- A bright plate for the product's name on the nose of a robotic mower.
- It lies on a raised plinth of the glossy trim. The plinth's top is about 70 mm long on its centre line, 57 wide at the rear and 80 at the front, measured to sharp corners. These are rounded, which leaves 75 at the widest.
- Lengthwise that top is convex, with a radius of 996 mm; crosswise it is straight. Its rim is rounded by 1.5 mm.
- No holes may be made in the trim, which keeps out rain. Allow 0.1 mm for adhesive tape.
- Load: a pressure washer's edge and passing twigs. Full sun.
- 2,000 a year.

With no holes allowed, tape has to hold the plate, so its back must match the plinth everywhere. It is moulded to that curve, 0.1 mm above the plinth. A flat sheet bent into place would pull at the tape for years.

The material is ASA, silver throughout, which stands the sun. At 1.5 mm the plate keeps its shape and leaves only a low edge for water and twigs to catch.

Its outline follows the plinth's, further in by 2.7 mm at the rear and 4.4 mm at the front. That keeps the tape off the rounded rim, where it would not touch, and leaves a dark border that widens a little toward the front. The result is about 63 mm long on the centre line. The mould parts on the curved back and is gated at the front edge.

CAD program (build123d, mm):

```python
"""Badge plate."""

import math
from build123d import *

def both(half):
    """A closed outline (x, y, corner radius) from its left half."""
    return [*half, *[(-x, y, r) for x, y, r in reversed(half) if x]]


TRIM_ARCH = (-154, 260, 990)
BADGE_PLAN, BADGE_HIGH = both([(0, -285, 40), (30, -293, 12), (40, -355, 12), (0, -359, 150)]), 6


def lean(length, degrees):
    return length * math.tan(math.radians(degrees))


def contour(corners, inset=0.0, z=0.0):
    """The outline through corners (x, y, radius), moved inward by inset."""
    spots = [Vector(x, y, z) for x, y, _ in corners]
    ahead = spots[1:] + spots[:1]
    sense = math.copysign(1, sum(a.cross(b).Z for a, b in zip(spots, ahead)))
    arcs = []
    for before, spot, after, (_, _, radius) in zip(spots[-1:] + spots, spots, ahead, corners):
        a, b = (spot - before).normalized(), (after - spot).normalized()
        turn = math.atan2(a.cross(b).Z, a.dot(b))
        spot += Vector(-a.Y - b.Y, a.X + b.X) * (sense * inset / (1 + a.dot(b)))
        radius = max(radius - inset * math.copysign(1, turn * sense), 0.3)
        reach, bulge = radius * math.tan(abs(turn) / 2), radius / math.cos(turn / 2) - radius
        arcs.append(Edge.make_three_point_arc(spot - a * reach, spot + (b - a).normalized() * bulge, spot + b * reach))
    return Wire([edge for arc, after in zip(arcs, arcs[1:] + arcs[:1]) for edge in (arc, Edge.make_line(arc @ 1, after @ 0))])


def prism(corners, z0, z1, inset=0.0, draft=0.0):
    """The outline, inset at z0, drawn to z1 and narrowing on the way by the draft."""
    if not draft:
        return Solid.extrude(Face(contour(corners, inset, z0)), (0, 0, z1 - z0))
    return Solid.make_loft([contour(corners, inset, z0), contour(corners, inset + lean(abs(z1 - z0), draft), z1)], ruled=True)


def arch(crown, inset=0.0):
    """What lies under a roof that is curved along y; crown: its highest y, z and its radius."""
    y, z, radius = crown
    roof = Edge.make_three_point_arc(*[(-260, y + dy, z - radius + math.sqrt((radius - inset) ** 2 - dy ** 2)) for dy in (-320, 0, 200)])
    sides = Wire.make_polygon([roof @ 1, (-260, y + 200, 0), (-260, y - 320, 0), roof @ 0], close=False)
    return Solid.extrude(Face(Wire([roof, *sides.edges()])), (520, 0, 0))


with BuildPart() as badge:
    add(prism(BADGE_PLAN, 236, 268, 4.5) & arch(TRIM_ARCH, -BADGE_HIGH - 1.6))
    add(arch(TRIM_ARCH, -BADGE_HIGH - 0.1), mode=Mode.SUBTRACT)

result = badge.part
```
